A dot marker's head rides on a vertical slide. This part carries the two horizontal slides, the stylus and a sheet cover from its carriage.

Datum: centre of the carriage's upright face; x away from it, z up.

- Carriage: M6 threads at y = ±32, z = ±32.
- Upper horizontal slide: its mounting face looks up, at z = 54. M4 screws come from below at x = 64 and 228, y = ±17. Its motor begins 18 mm from the carriage face.
- The cover rests on top, held by M5 screws from above at x = 56 and 206, y = ±38.
- Hanging parts and cover weigh 4.6 kg, centred near x = 145.
- The stylus strikes with 40 N, up to x = 196.
- The whole head travels 180 mm vertically.
- Dry indoor use; 12 per year.

Two mounting faces at right angles call for an angle bracket. S235 steel, 5 mm thick, is laser cut and folded once. It is stiffer than aluminium of the same thickness, and thick enough to hold M4 and M5 threads directly, so no nuts are needed above the slide.

The upright covers the carriage's four screws with 6.6 mm holes. The arm leaves its top, 246 long and 100 wide, with its underside at z = 54. The upright's inner face is 5 mm from the carriage, which leaves 13 mm to the slide's motor.

The weight gives 45 N × 145 mm = 6.5 N m, or 16 MPa in the arm. Stiffness is the weak side: a steady 40 N at the far end of the field would lift the arm about 0.6 mm, 0.44 mm by its own bending and the rest by that of the upright above its screws. The blow is short, so trial marks must show whether dot depth stays even.

CAD program (CadQuery, mm):

```python
"""Marker bracket, drawn where it stands in its machine.

The origin is on the floor, on the axis of the dial that carries the work under the stylus.
The brief's datum lies at x = 546, z = 1365, and its x runs the other way.
"""

import cadquery as cq

CLEAR = {3: 3.4, 4: 4.5, 5: 5.5, 6: 6.6, 8: 9, 10: 11, 12: 13.5, 16: 17.5}  # ISO 273 medium
BEND_R = 5

POCKET_R = 400
MARKER_COLUMN = (80, 160, 6)
MARKER_X = 630
Z_SLIDE, Y_SLIDE, X_SLIDE, END_BLOCK = (180, 80, 44, 6), (100, 50, 30, 4), (150, 50, 30, 4), 14
TIP_Z = 1251
SOLENOID_H = 100
CROSS_PLATE_T = 8
BRACKET_T = 5
CARRIAGE_Z = 1365
HEAD_Z = TIP_Z + SOLENOID_H + X_SLIDE[2] + CROSS_PLATE_T + Y_SLIDE[2] + BRACKET_T
MARKER_COVER_X = (292, 540)

back = MARKER_X - MARKER_COLUMN[0] / 2 - Z_SLIDE[2]
front = MARKER_COVER_X[0] + 8
foot = CARRIAGE_Z - 45
inner_x, inner_z = back - BRACKET_T, HEAD_Z - BRACKET_T

# Folded sheet
bracket = (
    cq.Workplane("XZ")
    .polyline([
        (back, foot),
        (back, HEAD_Z),
        (front, HEAD_Z),
        (front, inner_z),
        (inner_x, inner_z),
        (inner_x, foot),
    ])
    .close()
    .extrude(50, both=True)
)
bracket = bracket.edges(cq.selectors.NearestToPointSelector((inner_x, 0, inner_z))).fillet(BEND_R)
bracket = bracket.edges("|Y and >X and >Z").fillet(BEND_R + BRACKET_T)

# Screws to the carriage of the Z slide
carriage_pitch = Z_SLIDE[1] - 16
head_bracket_holes = (
    cq.Workplane("YZ", origin=(inner_x, 0, CARRIAGE_Z))
    .rarray(carriage_pitch, carriage_pitch, 2, 2)
    .circle(CLEAR[6] / 2)
    .extrude(BRACKET_T)
)

# Screws of the Y slide
y_slide_holes = (
    cq.Workplane("XY", origin=(POCKET_R, 0, inner_z))
    .rarray(Y_SLIDE[0] + Y_SLIDE[1] + END_BLOCK, Y_SLIDE[1] - 16, 2, 2)
    .circle(4 / 2)
    .extrude(BRACKET_T)
)

# Screws of the marker's cover
marker_cover_holes = (
    cq.Workplane("XY", origin=(0, 0, inner_z))
    .pushPoints([(x, y) for x in (340, 490) for y in (-38, 38)])
    .circle(5 / 2)
    .extrude(BRACKET_T)
)

result = bracket.cut(head_bracket_holes).cut(y_slide_holes).cut(marker_cover_holes)
```
